A reception robot speaks through slots in the instep of its left foot. This part holds the loudspeaker under them and leads the sound out. Datum: the steel deck, below the middle of the slots.
- Slots: four, each 54 mm across the foot and 6 mm wide, at 17 mm pitch along it.
- The cover's underside is curved. It rises from about 90 mm at the toe side to about 130 mm at the heel side, and lies up to 6 mm lower at the flanks.
- Speaker: flange 52 mm square, four holes on a 42 mm square, basket 47 mm across and 32 mm deep.
- Deck: four 3.4 mm holes on the same 42 mm square, screwed from below.
- The speaker's lead leaves towards the heel.
- A 30 kg child may step on the instep, so the cover needs a prop here.
- 60 a year, indoors, out of sight.

The top has to follow a doubly curved cover, which suits powder-printed PA12 at this number. The duct is 56 x 58 mm inside, just outside the field of slots at 54 x 57 mm, so no slot is blocked. Its top edge follows the cover 0.5 mm below it: the cover rests on it only when someone steps there. Then 300 N on about 580 mm² of 2.5 mm wall gives 0.5 MPa.

The speaker sits 40 mm above the deck, which leaves 8 mm under its magnet. A 3 mm floor with a 48 mm opening carries it. Four 8 mm pillars do double duty: the speaker's screws enter from above and the deck's from below, each in a 2.3 mm hole 10 mm deep. A 6 mm hole in the heel-side wall passes the lead.

The part in CadQuery (millimetres):

```python
"""Left speaker duct.

The origin lies on the floor, midway between the robot's drive wheels, with z up and the toes toward -y.
The brief's datum, on the deck below the middle of the slots, is at (131, -156, 58).
"""

import math
import cadquery as cq

FORMED = 3
PILOT = {2.2: 1.7, 2.9: 2.3, 4.2: 3.3}  # holes for thread-forming screws
BASE_W, BASE_L, BASE_Y = 484, 580, -11  # the heel reaches nearly as far behind the legs as the toes before them
BASE_CROWN, BASE_CORNER = 1500, 110
PLATE, CASTOR_H = 6, 52
DECK = CASTOR_H + PLATE
RIM_T = 10
RIM_TOP = DECK + RIM_T
SHOE_X = (9, 23, 45, 70, 120, 170, 195, 215, 245)
SHOE = [  # y, then the height of the cover at each SHOE_X
    (-305, 98, 100, 104, 109, 112, 112, 111, 110, 108),
    (-260, 109, 111, 116, 122, 125, 124, 121, 118, 114),
    (-220, 123, 124, 128, 134, 138, 136, 131, 126, 120),
    (-180, 140, 141, 145, 151, 155, 152, 145, 137, 126),
    (-130, 158, 160, 168, 181, 189, 182, 168, 153, 134),
    (-80, 166, 170, 190, 220, 236, 221, 198, 172, 142),
    (-40, 166, 176, 220, 241, 244, 242, 226, 186, 146),
    (0, 166, 176, 229, 244, 244, 244, 234, 191, 148),
    (40, 163, 172, 219, 241, 244, 242, 226, 186, 146),
    (85, 149, 153, 176, 210, 230, 214, 194, 169, 141),
    (140, 131, 133, 141, 155, 168, 165, 158, 148, 132),
    (283, 124, 124, 125, 128, 131, 131, 129, 126, 122),
]
SHOE_EDGE, SHOE_START = 30, 12  # width of the rounded edge, and the angle at which it leaves the rim
VENT_X = 131
VENT_Y = -156
SPEAKER_HOLES, SPEAKER_Z, SPEAKER_LEAD_Z, SOUND_DUCT, SOUND_WALL = 42, 98, 72, (56, 58), 2.5
Z = cq.Vector(0, 0, 1)


def curve(table, u):
    """The columns of a table at u, on curves that pass through its rows and never overshoot them."""
    k = min(max(sum(r[0] <= u for r in table) - 1, 0), len(table) - 2)
    rate = lambda j, i: (table[j + 1][i] - table[j][i]) / (table[j + 1][0] - table[j][0])

    def slope(j, i):
        p, q = rate(max(j - 1, 0), i), rate(min(j, len(table) - 2), i)
        return 2 * p * q / (p + q) if p * q > 0 else 0

    a, b = table[k], table[k + 1]
    h = b[0] - a[0]
    t = min(max((u - a[0]) / h, 0), 1)
    return [(1 + 2 * t) * (1 - t) ** 2 * a[i] + t * (1 - t) ** 2 * h * slope(k, i) + t * t * (3 - 2 * t) * b[i] + t * t * (t - 1) * h * slope(k + 1, i) for i in range(1, len(a))]


def spaced(line, count):
    """Points at even steps along a fine line."""
    run = [0]
    for a, b in zip(line, line[1:]):
        run.append(run[-1] + (b - a).Length)
    points, i = [], 0
    for k in range(count + 1):
        s = run[-1] * k / count
        while i < len(line) - 2 and run[i + 1] <= s:
            i += 1
        points.append(line[i] + (line[i + 1] - line[i]) * ((s - run[i]) / (run[i + 1] - run[i])))
    return points


def lofted(net, wall):
    """The room that lies one wall inside a net of points."""
    moved = []
    for i, row in enumerate(net):
        up, down, n = net[min(i + 1, len(net) - 1)], net[max(i - 1, 0)], len(row)
        k = min(math.ceil(3 / (row[1] - row[0]).Length), n // 6)  # neighbours far enough off to give a steady normal
        moved.append([p + (row[(j + k) % n] - row[j - k]).cross(up[j] - down[j]).normalized() * wall for j, p in enumerate(row)])
    ends = [[cq.Vector(p.x, p.y, sum(q.z for q in row) / len(row)) for p in row] for row in (moved[0], moved[-1])]
    wires = []
    for row in (ends[0], *moved[1:-1], ends[1]):
        edge = cq.Edge.makeSpline(row, periodic=True, parameters=list(range(len(row) + 1)))
        wires.append(cq.Wire.assembleEdges([edge]))
    return cq.Solid.makeLoft(wires)


def base_plan():
    """The outline of the base: four crowned sides and four round corners."""
    plan = cq.Sketch()
    reach = (BASE_CROWN - BASE_W / 2, BASE_CROWN - BASE_L / 2)
    for k, (x, y) in enumerate(((reach[0], 0), (-reach[0], 0), (0, reach[1]), (0, -reach[1]))):
        place = cq.Location(cq.Vector(x, BASE_Y + y, 0), Z, 45)
        plan = plan.push([place]).circle(BASE_CROWN, mode="i" if k else "a").reset()
    return plan.vertices().fillet(BASE_CORNER).reset().wires().val()


def shoe_height(x, y):
    across = list(zip(SHOE_X, curve(SHOE, y)))
    return curve([(0, across[0][1]), *across], abs(x))[0]


def base_net():
    edge = base_plan()
    rim = sorted((edge.positionAt(k / 720) for k in range(720)), key=lambda p: math.atan2(p.x, p.y) % math.tau)
    heel, columns, start = cq.Vector(0, BASE_Y + BASE_L / 2, 0), [], math.radians(SHOE_START)
    for p in spaced([heel, *rim[1:-1], heel], 104)[:-1]:
        line = []
        for k in range(31):
            t = k * math.pi / 60
            q = p * (1 - SHOE_EDGE * (math.cos(start) - math.cos(t)) / p.Length)
            line.append(q + Z * (RIM_TOP + (shoe_height(q.x, q.y) - RIM_TOP) * (math.sin(t) - math.sin(start)) / (1 - math.sin(start))))
        for k in range(1, 161):
            r = q * (1 - 0.96 * k / 160)
            line.append(r + Z * shoe_height(r.x, r.y))
        points = spaced(line, 112)
        columns.append(points[:97:3] + points[98:107:2] + points[107:])  # closer in the valley between the shoes
    return [list(row) for row in zip(*columns)]


def base_skin(wall):
    return lofted(base_net(), wall)


def make_speaker_duct():
    """Holds a speaker, leads its sound to the slots, and props the instep where a child would step on it."""
    (w, d), t = SOUND_DUCT, SOUND_WALL

    def level(z):
        return cq.Workplane("XY", origin=(VENT_X, VENT_Y, z))

    def pillars(z):
        return level(z).rarray(SPEAKER_HOLES, SPEAKER_HOLES, 2, 2)

    duct = level(DECK).rect(w + 2 * t, d + 2 * t).extrude(150).edges("|Z").fillet(2 * t)
    duct = duct.intersect(cq.Workplane(obj=base_skin(FORMED).translate(cq.Vector(0, 0, -0.5))))
    for z, reach in ((SPEAKER_Z, 150), (SPEAKER_Z - 3, -50)):
        duct = duct.cut(level(z).rect(w, d).extrude(reach).edges("|Z").fillet(t))
    return (
        duct.union(pillars(DECK).circle(8 / 2).extrude(SPEAKER_Z - DECK))
        .cut(level(SPEAKER_Z).circle(48 / 2).extrude(-3))
        .cut(pillars(SPEAKER_Z).circle(PILOT[2.9] / 2).extrude(-10))
        .cut(pillars(DECK).circle(PILOT[2.9] / 2).extrude(10))
        .cut(cq.Workplane("XZ", origin=(VENT_X, VENT_Y + d / 2, SPEAKER_LEAD_Z)).circle(6 / 2).extrude(-t))
    )


result = make_speaker_duct()
```
